On a drone's outrunner motor one turning piece joins three others: the shaft, the magnet ring and the propeller. Heights are from the motor's base, in mm.

The shaft has a ground seat of 12.03 diameter from 22 to 28, then a head 14.6 across with two flats 12.6 apart, whose top is at 29.9, just under the propeller's seat at 30; a 4 mm pilot on the head centres the propeller. A bearing shim touches at 22. The magnet ring hangs below: 87 outside, 85 inside, top edge at 21, with magnets inside it up to 17.5. The windings reach up to 20 and need air. The propeller's hub is 32 across, held by four M3 screws on a 20 circle that reach 7 deep. A fixed housing with a 91 opening surrounds the rotor up to 26.

It turns at up to 3,800 rpm and passes 69 N of lift, 2.5 N m of torque and a 3.8 N m tilting moment that reverses every turn. Rain. We need 720 a year.

The reversing tilt decides the joint with the shaft: a slip fit, even glued, would work loose. I turn the cap from 6061-T6 with a 12.00 mm bore, 0.03 mm smaller than the seat, and shrink it on. Warmed by 140 K the bore grows 12 × 23 × 10⁻⁶ × 140 = 0.039 mm, enough to slip over a seat of that size; the tightest pairs need the shaft chilled as well. A milled pocket, 12.7 mm wide and 2 mm deep, holds the head's flats, so the cap cannot creep round the shaft.

A 30 mm boss seats the propeller and is 8 mm thick, so the four M3 threads take the screws' full 7 mm. From there the top falls to a thin rim 87 mm across, which leaves 2 mm all round in the housing.

Below, an 84.95 mm spigot, 2.5 mm long, centres the magnet ring, which is bonded on. Six windows between 6 mm spokes save mass and let air through to the windings.

CAD program (build123d, mm):

```python
"""Rotor cap."""

import math
from build123d import *

MOTOR_H = 30
BEARING_BORE = 12
BEARING_W = 5
BEARINGS_Z = (4, 16)
SHIM_T = 1
BELL_D = 87
BELL_WALL = 1
BELL_TOP = 21
CAP_BOSS_D, CAP_RIM_Z, CAP_SPIGOT, CAP_INNER_D = 30, 24.5, 2.5, 82
CAP_UNDER = BEARINGS_Z[1] + BEARING_W + SHIM_T
SPOKES, SPOKE_W, WINDOW_IN, WINDOW_OUT, WINDOW_CORNER = 6, 6, 17, 39.5, 3.5
SHAFT_HEAD_D = 14.6
SHAFT_HEAD_T = 2
SHAFT_FLATS = 12.6
HEAD_PLAY, HEAD_CORNER = 0.1, 2.5
HUB_PCD = 20
UP = (0, 0, 1)


def polar(r, angle):
    return r * math.cos(math.radians(angle)), r * math.sin(math.radians(angle))


def bolt_circle(pcd, count=4, first=45):
    return [polar(pcd / 2, first + 360 * k / count) for k in range(count)]


def turned(*rows):
    """A half section through (diameter, height) rows, to revolve about Z."""
    with BuildSketch(Plane.XZ) as section:
        Polygon(*[(d / 2, z) for d, z in rows], align=None)
    return section.sketch


def windows(inner, outer, spoke, count, corner):
    """Round-cornered windows between spokes, the first spoke along +x."""
    with BuildSketch() as cut:
        Circle(outer)
        Circle(inner, mode=Mode.SUBTRACT)
        with PolarLocations(outer / 2 + 1, count):
            Rectangle(outer + 2, spoke, mode=Mode.SUBTRACT)
        fillet(cut.vertices(), corner)
    return cut.sketch


CAP_SPIGOT_D, CAP_LOW, CAP_BORE = BELL_D - 2 * BELL_WALL - 0.05, BELL_TOP - CAP_SPIGOT, BEARING_BORE
CAP_OUTSIDE = ((CAP_SPIGOT_D - 0.6, CAP_LOW), (CAP_SPIGOT_D, CAP_LOW + 0.3), (CAP_SPIGOT_D, BELL_TOP), (BELL_D, BELL_TOP))
CAP_CROWN = ((BELL_D, CAP_RIM_Z - 0.5), (BELL_D - 1, CAP_RIM_Z), (CAP_BOSS_D, MOTOR_H - 2), (CAP_BOSS_D, MOTOR_H))
CAP_INSIDE = ((CAP_BORE, MOTOR_H), (CAP_BORE, CAP_UNDER), (CAP_INNER_D, CAP_UNDER), (CAP_INNER_D, CAP_LOW))


def cap_windows():
    return windows(WINDOW_IN, WINDOW_OUT, SPOKE_W, SPOKES, WINDOW_CORNER)


def head_pocket():
    with BuildSketch() as pocket:
        RectangleRounded(SHAFT_HEAD_D + 2 * HEAD_PLAY, SHAFT_FLATS + HEAD_PLAY, HEAD_CORNER)
    return pocket.sketch


with BuildPart() as cap:
    revolve(turned(*CAP_OUTSIDE, *CAP_CROWN, *CAP_INSIDE), Axis.Z)
    extrude(cap_windows(), amount=MOTOR_H, dir=UP, mode=Mode.SUBTRACT)
    with BuildSketch(Plane.XY.offset(MOTOR_H)):
        add(head_pocket())
    extrude(amount=-SHAFT_HEAD_T, mode=Mode.SUBTRACT)
    with Locations(*bolt_circle(HUB_PCD, first=0)):
        Hole(3 / 2)

result = cap.part
```
